- Joins two M8 tie rods end to end beside an air cylinder's tube, and clamps the trunnion block that the front rod passes through.
- From the block's rear face (x = 0), the front rod ends at x = 8 and the rear rod starts at x = 9.
- The rear rod needs 8 mm of thread as well.
- Tension through the joint: 4.7 kN.
- The tube's surface is 9.3 mm from the rods' axis, and the part must turn freely there.
- Fitted with the same 13 mm spanner as the other M8 nuts. Four per cylinder, 12,000 a year, indoors.

Eight millimetres of thread for each rod and the 1 mm gap between them add up to 17 mm. Eight is one full diameter, more than the 6.8 mm of a standard M8 nut, so neither end is the weak place in the line.

Hexagon bar 13 mm across flats keeps one spanner for all the tie rod nuts. Its corners reach 7.5 mm from the axis and pass the tube with 1.8 mm to spare.

From bar it needs only facing, chamfering, drilling and tapping right through. So I choose free-cutting steel 11SMnPb30, which breaks its chips in a deep tapped hole. Both ends have the usual 30 degree chamfer, so the nut fits either way round. Nickel plating protects it.

The part in build123d (millimetres):

```python
"""Long nut. z = 0 lies on the trunnion block's rear face, and z runs along the brief's x."""

from math import radians, tan
from build123d import *

M8 = (8, 1.25, 6.8)
NUT_AF = 13
LONG_NUT_L = 17


def half_section(points):
    """The half section through (radius, z) points, to be revolved about z; a third number rounds that corner."""
    with BuildSketch(Plane.XZ, mode=Mode.PRIVATE) as section:
        with BuildLine():
            Polyline(*[corner[:2] for corner in points], close=True)
        make_face()
        for r, z, rounding in (corner for corner in points if len(corner) == 3):
            fillet(vertices().sort_by_distance((r, z, 0))[0], rounding)
    return section.sketch


def nut_chamfer(across):
    """The 30 degree chamfer over a nut's corners."""
    land, past = across / 2 - 0.1, 0.6 * across
    return [(land, 0), (past, (past - land) * tan(radians(30)))]


across = NUT_AF
thick = LONG_NUT_L
thread_d = M8[0]

with BuildPart() as nut:
    with BuildSketch():
        RegularPolygon(across / 2, 6, major_radius=False)
    extrude(amount=thick)
    revolve(half_section([(0, 0), *nut_chamfer(across), *[(r, thick - z) for r, z in nut_chamfer(across)[::-1]], (0, thick)]), Axis.Z, mode=Mode.INTERSECT)
    Hole(thread_d / 2)

result = nut.part
```
